Behind the motor of a robot joint, a plate carries the fast shaft's rear bearing (32 × 4, from z = −3.5 to 0.5, with a spring washer 0.7 high behind it), the encoder board and the rear cover. From z = 0, where a 0.5 mm shield and the motor housing (70 mm register, M2 screws every 60° from 30° and a 2 mm dowel at 180°, on 65 mm) stand on it, the board lies at −11.9 with six M2 places on 59.5 mm at 45, 70, 110, 135, 225 and 315°, and an 80 mm cover with a 66 mm bore meets it at −5, with four M2 screws from 45° and a dowel at 180°, on 73 mm. A 54 mm magnet carrier spins from z = −6.5 backward on a 28 mm neck, a motor plug 18 × 1.6 with eight leads must pass at x = 30, and 1,000 are needed a year.

Loads are small here; position is what counts. The plate is turned from 6061 in two chuckings, with the 70 mm recess and the 32 mm bearing seat on one axis within 0.015. The recess is 2 deep, so 0.9 of it centres the housing, above the shield and between the lead-ins. The bearing slides in its seat, and a ledge of 30 mm bore backs the spring washer while clearing the neck by 1 mm.

Behind the ledge a wall of 55 mm bore gives the magnet carrier 0.5 all round and ends in the board's seat. Its outside is 65.9, a loose 0.1 in the cover, which can then centre itself elsewhere.

A slot of 21 × 3.5 passes the plug. The wall left inside it, 0.75 at its thinnest, keeps the leads off the spinning magnets. Below the rim the slot is open to the side, so that fingers can reach the plug. The housing's screws sit in deep counterbores, under 1.8 mm of plate.

The part in CadQuery (millimetres):

```python
"""Bearing plate."""

import math
import cadquery as cq

BODY_D = 80
LENGTH = 72.5
EDGE = 0.5  # chamfer on outer rims
LEAD = 0.3  # lead-in on seats, pilots and holes
PITCH = {2: 0.4, 2.5: 0.45, 3: 0.5}
CLEAR = {2: 2.4, 2.5: 2.9, 3: 3.4}
M2_HEAD_BORE = 4.4
DRILL_POINT = 140
DOWEL_L = 6
DOWEL_IN = 3.5
DOWEL_SEAT_D = 2.03
DOWEL_SLIP_D = 2.1
DOWEL_ANGLE = 180
FLANGE_T = 3
RING_T = 15
SPLINE_T = 6
BRIM_T = 3
LAND_H = 1.5
STACK = 10
ROTOR_L = 11
REAR_SPACER_L = 2.5
MOTOR_BEARING_D = 32
BEARING_W = 4
WASHER_GAP = 0.7
HOUSING_FLANGE_T = 7.5
WAIST_H = 6.5
PLATE_T = 7
WAIST_D = 70
STATOR_DOWN = 2.5
PLATE_RECESS = 2
PLATE_WEB_T = 6
PLATE_BORE = 30
PLATE_WALL_BORE = 55
PLATE_PCD = 65
PLATE_GRIP = 1.8
PLATE_THREAD = 4.5
PLATE_SCREW_ANGLES = [30 + 60 * k for k in range(6)]
WIRE_X = 30
WIRE_SLOT_W = 3.5
WIRE_SLOT_L = 21
COVER_BORE = 66
COVER_PCD = 73
COVER_THREAD = 3.6
COVER_PLAY = 0.1  # on the diameter; lets the cover centre itself elsewhere
CORNER_ANGLES = [45 + 90 * k for k in range(4)]  # cover screws and four of the board's six places
POWER_ANGLE = 90
DRIVER_T = 1.6
SENSOR_T = 1
BOARD_PCD = 59.5
STANDOFF_H = 4
BOARD_ANGLES = CORNER_ANGLES + [POWER_ANGLE - 20, POWER_ANGLE + 20]  # the board's six M2 places
XT30_H = 9.5
Z_FLANGE = LENGTH - FLANGE_T
Z_SPLINE = Z_FLANGE - SPLINE_T
Z_RING_TOP = Z_SPLINE - LAND_H
Z_RING = Z_RING_TOP - RING_T
Z_HOUSING = Z_RING - BRIM_T
Z_SHELF = Z_HOUSING - HOUSING_FLANGE_T - WAIST_H
Z_PLATE = Z_SHELF - PLATE_RECESS
Z_STATOR = Z_HOUSING - STATOR_DOWN - STACK
Z_ROTOR = Z_STATOR + (STACK - ROTOR_L) / 2
Z_NUT = Z_ROTOR - REAR_SPACER_L - BEARING_W
Z_DRIVER = XT30_H
Z_SENSOR = Z_DRIVER + DRIVER_T + STANDOFF_H
PLATE_L = Z_PLATE - Z_SENSOR - SENSOR_T


def polar(r, angle, z=0.0):
    return (r * math.cos(math.radians(angle)), r * math.sin(math.radians(angle)), z)


def circle_of(pcd, angles, z=0.0):
    return [polar(pcd / 2, a, z) for a in angles]


def broken(corners):
    """Corners (diameter, z) or (diameter, z, chamfer) of a closed half section, as points (radius, z)."""
    points = []
    for before, (d, z, *size), after in zip(corners[-1:] + corners[:-1], corners, corners[1:] + corners[:1]):
        here = cq.Vector(d / 2, z)
        for other in (before, after) if size else (None,):
            p = here + (cq.Vector(other[0] / 2, other[1]) - here).normalized() * size[0] if other else here
            points.append((p.x, p.y))
    return points


def revolved(corners):
    return cq.Workplane("XZ").polyline(broken(corners)).close().revolve(360, (0, 0, 0), (0, 1, 0))


def drill_depth(thread_depth, d):
    """Full-diameter depth of the core hole under a blind thread."""
    return thread_depth + 2.5 * PITCH[d]


def point_h(d):
    return d / 2 / math.tan(math.radians(DRILL_POINT / 2))


def tapped_section(d, depth):
    """A blind thread with its mouth at z = 0, running to -z."""
    core, deep = d - PITCH[d], drill_depth(depth, d)
    return [(0, 0), (d + 0.2, 0), (d, -0.1), (d, -depth), (core, -depth), (core, -deep), (0, -deep - point_h(core))]


def blind_section(d, depth):
    return [(0, 0), (d + 2 * LEAD, 0), (d, -LEAD), (d, -depth), (0, -depth - point_h(d))]


def cutters_from_below(corners, points):
    tool = revolved(corners).rotate((0, 0, 0), (1, 0, 0), 180).val()
    return cq.Workplane("XY").pushPoints(points).eachpoint(lambda loc: tool.moved(loc))


PLATE_RIM, WASHER_SEAT = PLATE_RECESS - PLATE_T, Z_NUT - WASHER_GAP - Z_PLATE
PLATE = [
    (PLATE_WALL_BORE, -PLATE_L, LEAD), (COVER_BORE - COVER_PLAY, -PLATE_L, EDGE), (COVER_BORE - COVER_PLAY, PLATE_RIM), (BODY_D, PLATE_RIM, LEAD),
    (BODY_D, PLATE_RECESS, EDGE), (WAIST_D, PLATE_RECESS, LEAD), (WAIST_D, 0), (MOTOR_BEARING_D, 0, LEAD), (MOTOR_BEARING_D, WASHER_SEAT),
    (PLATE_BORE, WASHER_SEAT), (PLATE_BORE, -PLATE_WEB_T), (PLATE_WALL_BORE, -PLATE_WEB_T)]

wire_slot = cq.Workplane("XY").center(WIRE_X, 0).slot2D(WIRE_SLOT_L, WIRE_SLOT_W, 90).extrude(-PLATE_L)
# below the rim the slot is open to the side, for a loop in the motor's leads and for fingers
wire_opening = (
    cq.Workplane("XY", origin=(WIRE_X + WIRE_SLOT_W / 2, 0, PLATE_RIM))
    .rect(WIRE_SLOT_W, WIRE_SLOT_L)
    .extrude(-PLATE_L)
)

plate = (
    revolved(PLATE)
    .cut(wire_slot)
    .cut(wire_opening)
    .copyWorkplane(cq.Workplane("XY", origin=(0, 0, -PLATE_L)).workplane(invert=True))
    .pushPoints(circle_of(PLATE_PCD, PLATE_SCREW_ANGLES))
    .cboreHole(CLEAR[2], M2_HEAD_BORE, PLATE_L - PLATE_GRIP, PLATE_L)
    .cut(cutters_from_below(tapped_section(2, PLATE_THREAD), circle_of(BOARD_PCD, BOARD_ANGLES, -PLATE_L)))
    .cut(cutters_from_below(tapped_section(2, COVER_THREAD), circle_of(COVER_PCD, CORNER_ANGLES, PLATE_RIM)))
    .cut(cutters_from_below(blind_section(DOWEL_SEAT_D, DOWEL_IN + EDGE), [polar(COVER_PCD / 2, DOWEL_ANGLE, PLATE_RIM)]))
    .cut(revolved(blind_section(DOWEL_SLIP_D, DOWEL_L - DOWEL_IN)).translate(polar(PLATE_PCD / 2, DOWEL_ANGLE)))
)

result = plate
```
